We need the upper half of a small sounder's resonator. It clamps a vibrating piezo disc and tunes the sound. Heights are from the disc's upper face.

- Disc: 20 mm across, driven at about 4 kHz. It is supported from below on its outer 1 mm and must swing freely inside 16 mm diameter.
- A lip of 20.1 mm bore surrounds the disc and stands 0.4 mm above it. It centres this part.
- A flat roof lies at 5.4 mm, with a 10 mm sound window on the axis. A thin porous membrane of 6 g/m² closes the window from above.
- Between this part and the roof goes a soft ring, 17 mm outside and 11 mm inside, which works at 1.8 to 2.2 mm thick and needs a flat seat.
- The air volume, with ring, window and membrane, should resonate near the drive frequency.
- Dry, -20 to +45 °C outside.
- Quantity: 20,000 a year.

Roof height less the soft ring leaves 3.4 mm for this part. I divide that into a chamber 2.2 mm deep and a top of 1.2 mm.

The chamber is 17 mm across, which leaves a rim 1.5 mm wide. It covers the disc's supported edge and stays clear of the free middle. Its volume is about 0.50 cm³. With a 6 mm hole, 28 mm² in area and some 6.3 mm long with the air that moves at its ends, it would resonate near 5 kHz alone. The ring's bore and the window add moving air, the membrane adds its own mass, and together they should lower that to about 4 kHz, to be measured on samples.

Outside it is 20 mm, which drops into the lip with 0.05 mm all round. The top edge is rounded by 1 mm and still leaves a flat wide enough for the 17 mm ring. It is a straight-pull moulding in polycarbonate, gated on the top inside the ring so that the clamping rim stays flat.

CAD program (CadQuery, mm):

```python
"""Resonator cup. Clamps the piezo disc's rim on the support below it. z = 0 is the disc's upper face."""

import cadquery as cq
from math import radians, tan

DRAFT = 1
CHAMBER_R, CHAMBER_H, SOUND_HOLE_D = 8.5, 2.2, 6  # with ring, window and membrane it should resonate near 4 kHz
DISC_D = 20
CASE_T = 1.2


def lean(height, angle=DRAFT):
    return height * tan(radians(angle))


top = CHAMBER_H + CASE_T
cup = (
    cq.Workplane("XZ")
    .polyline([
        (CHAMBER_R, 0), (DISC_D / 2, 0), (DISC_D / 2 - lean(top), top), (SOUND_HOLE_D / 2, top),
        (SOUND_HOLE_D / 2, CHAMBER_H), (CHAMBER_R - lean(CHAMBER_H), CHAMBER_H)])
    .close()
    .revolve(360, (0, 0, 0), (0, 1, 0))
)

# outer rim of the top, then the corner between the chamber's wall and ceiling
cup = cup.faces(">Z").edges(cq.selectors.RadiusNthSelector(-1)).fillet(1)
cup = cup.faces("|Z").faces(">Z[1]").edges(cq.selectors.RadiusNthSelector(-1)).fillet(0.5)

result = cup
```
